- The gripping face of an electroadhesive finger: it insulates two copper poles from the fruit and lets them pull on it.
- Positions are along the flat finger from its root end, and across from its centre line.
- It is bonded to a 25 µm polyester backing, 26 mm wide and 119.5 mm long, narrowing to 15 mm at the root. The backing will be cut to follow this film's openings.
- The copper between them is 15 µm thick. It forms four groups of tracks, each 4.5 mm wide, 6.4 mm apart centre to centre, from 39 to 114.5 mm. Contacts reach the copper from the backing side.
- Two 2.4 mm pegs hold the root, at 3 mm, 2.6 mm either side of centre.
- The poles stand at +2 kV and −2 kV; the fruit may be earthed.
- The finger bends over a 4 mm radius at the root, and must wrap on an apple of 80 to 90 mm by its own cling.
- 400 a year; a wear part.

Cling wants a thin film and insulation a thick one. This cover is 50 µm: 25 of polyester and 25 of hot melt. The 15 µm copper sinks into the melt, which fills the gaps between tracks and leaves 35 µm over them. At 2 kV that is 57 kV/mm, and each laminated finger is proved at 5 kV.

Going thicker would cost grip. With its backing the finger is 0.075 mm thick, and stiffness rises with the cube of that.

An apple curves both ways, which a flat sheet can't follow. Three slits, 0.2 mm wide, run from 42 mm out through the tip, between the groups of tracks. They make four strips and leave 0.85 mm of sealed film beside the copper.

The film runs in one piece from root to tip, so there is no joint at the bend. It has no openings over the contacts, only two 2.6 mm holes for the pegs. It is laser cut flat, as a die isn't worth buying for 400 a year.

CAD program (build123d, mm):

```python
"""Dielectric. One film from tail to tip; the copper sinks into its hot melt.

It is cut flat but drawn bent, as it hangs on the open gripper, with the gripping face below.
x points outward from the gripper's axis and z up; the tail, which is the root end, starts at x = 19, z = 6.
"""

import math
from build123d import *

def way(angle):
    return Vector(math.cos(math.radians(angle)), math.sin(math.radians(angle)))


def walk(start, heading, steps, left=0.0):
    """Edges of a path of straights (length) and bends (radius, angle), or of its parallel so far to the left."""
    at, edges = Vector(start) + way(heading + 90) * left, []
    for step in steps:
        if isinstance(step, tuple):
            radius, angle = math.copysign(step[0], step[1]) - left, step[1]
            centre = at + way(heading + 90) * radius
            edges.append(Edge.make_three_point_arc(at, centre + way(heading - 90 + angle / 2) * radius, centre + way(heading - 90 + angle) * radius))
            heading += angle
        else:
            edges.append(Edge.make_line(at, at + way(heading) * step))
        at = edges[-1] @ 1
    return edges


FINGERS = 8
SECTOR = 360 / FINGERS
HOVER = 118  # how far outlines are extruded up and down, well past the film's height
FLOOR_R = 32
FLOOR_T = 6
EXIT_R = 4
TAIL_R, TAIL_GAP = 19, 0.3  # where the tails begin, and how far each keeps from its sector's edge
PEGS = [(22, -2.6), (22, 2.6)]
ROOT_HOLE = 2.6
TERMINALS, TERMINAL_D = [(25.7, -6), (25.7, 6)], 4
CONTACT_HOLE = 2.6
FILM_W = 26
BACKING_T, FOIL_T, COVER_T = 0.025, 0.015, 0.05  # the cover is 0.025 of polyester and 0.025 of hot melt, limp enough for its own cling to wrap it on the fruit
FILM_T = BACKING_T + COVER_T
DROOP, NECK_L, BELLY, TIP_L = 49, 28, [(66, 12), 0.5, (66, 12), 0.5, (88, 12.5), 0.5, (88, 12.5)], 11.5  # a flat film, as it hangs on the open gripper
TAIL_FULL_R = (FILM_W / 2 + TAIL_GAP) / math.tan(math.radians(SECTOR / 2))
FILM_START = (TAIL_R, FLOOR_T)
FILM_PATH = [FLOOR_R - EXIT_R - TAIL_R, (EXIT_R, -DROOP), NECK_L, *BELLY, TIP_L]  # along the gripping face
FILM_LINE = Wire(walk(FILM_START, 0, FILM_PATH))
FILM_L, FILM_TIP = FILM_LINE.length, FILM_LINE @ 1
STRIPS, STRIP_PITCH, SLIT_W = 4, 6.4, 0.2  # hairline slits let each strip lie on a round fruit
STRIP_TRACKS, TRACK_W, TRACK_PITCH, LEAD_W = 5, 0.5, 1, 1.5  # both edge tracks of every strip are the same pole
COMB_START, COMB_END, SLIT_MARGIN = 39, FILM_L - 5, 3  # along the film from its tail
CUT = Mode.SUBTRACT


def tail_half_width(radius):
    return radius * math.tan(math.radians(SECTOR / 2)) - TAIL_GAP


def band(start, heading, steps, right, left):
    """The face between two parallels of a path."""
    one, other = walk(start, heading, steps, right), walk(start, heading, steps, left)
    with BuildSketch() as sketch:
        with BuildLine():
            add(one + other)
            Line(one[0] @ 0, other[0] @ 0)
            Line(one[-1] @ 1, other[-1] @ 1)
        make_face()
    return sketch.sketch


def reach(length):
    """The radius at which the film is, so far from its tail."""
    return (FILM_LINE @ (length / FILM_L)).X


def layer(below, above, plan):
    """One layer of the finger, cut to an outline seen from above."""
    with BuildPart() as part:
        extrude(Plane.XZ * band(FILM_START, 0, FILM_PATH, below, above), amount=FILM_W, both=True)
        extrude(plan, amount=HOVER, both=True, mode=Mode.INTERSECT)
    return part.part


def slits(along=reach):
    start, end = along(COMB_START + SLIT_MARGIN), along(FILM_L) + SLIT_MARGIN
    with BuildSketch() as sketch:
        with Locations(((start + end) / 2, 0)), GridLocations(0, STRIP_PITCH, 1, STRIPS - 1):
            SlotOverall(end - start, SLIT_W)
    return sketch.sketch


def film_outline(terminals=()):
    side = [(TAIL_R, tail_half_width(TAIL_R)), (TAIL_FULL_R, FILM_W / 2), (FILM_TIP.X + 1, FILM_W / 2)]
    with BuildSketch() as sketch:
        Polygon(*[(x, -y) for x, y in side], *side[::-1], align=None)
        add(slits(), mode=CUT)
        with Locations(*PEGS):
            Circle(ROOT_HOLE / 2, mode=CUT)
        for terminal in terminals:
            with Locations(terminal):
                Circle(CONTACT_HOLE / 2, mode=CUT)
    return sketch.sketch


def pole_outline(pole, along=reach):
    """Contact pad, lead and comb in one. Pole 0 has its bus at the root; pole 1 runs round the edge of every strip in turn."""
    strips = [[(strip - (STRIPS - 1) / 2) * STRIP_PITCH + (k - (STRIP_TRACKS - 1) / 2) * TRACK_PITCH for k in range(1 - pole, STRIP_TRACKS, 2)] for strip in range(STRIPS)]
    edges = [y for tracks in strips for y in (tracks[0] - TRACK_W / 2, tracks[-1] + TRACK_W / 2)]
    pad, lead, feed, root = TERMINALS[pole][0] - TAIL_R, TERMINALS[pole][1] - LEAD_W / 2, COMB_START - 2 * LEAD_W * pole, COMB_START + (TRACK_PITCH - TRACK_W) * pole
    runs = [(pad, feed, lead, lead + LEAD_W), (feed - LEAD_W, feed, lead if pole else edges[0], edges[-1])]
    runs += [(root, COMB_END - TRACK_PITCH * (1 - pole), y - TRACK_W / 2, y + TRACK_W / 2) for tracks in strips for y in tracks]
    if pole:
        runs += [(feed, root, edges[-1] - TRACK_W, edges[-1])]
        runs += [(COMB_END - TRACK_W, COMB_END, *span) for span in zip(edges[::2], edges[1::2])] + [(root, root + TRACK_W, *span) for span in zip(edges[1::2], edges[2::2])]
    with BuildSketch() as sketch:
        with Locations((along(pad), TERMINALS[pole][1])):
            Circle(TERMINAL_D / 2)
        for start, end, y0, y1 in runs:
            with Locations((along(start), y0)):
                Rectangle(along(end) - along(start), y1 - y0, align=Align.MIN)
    return sketch.sketch


with BuildPart() as part:
    add(layer(0, COVER_T, film_outline()))
    for pole in (0, 1):
        add(layer(COVER_T - FOIL_T, FILM_T, pole_outline(pole)), mode=CUT)

result = part.part
```
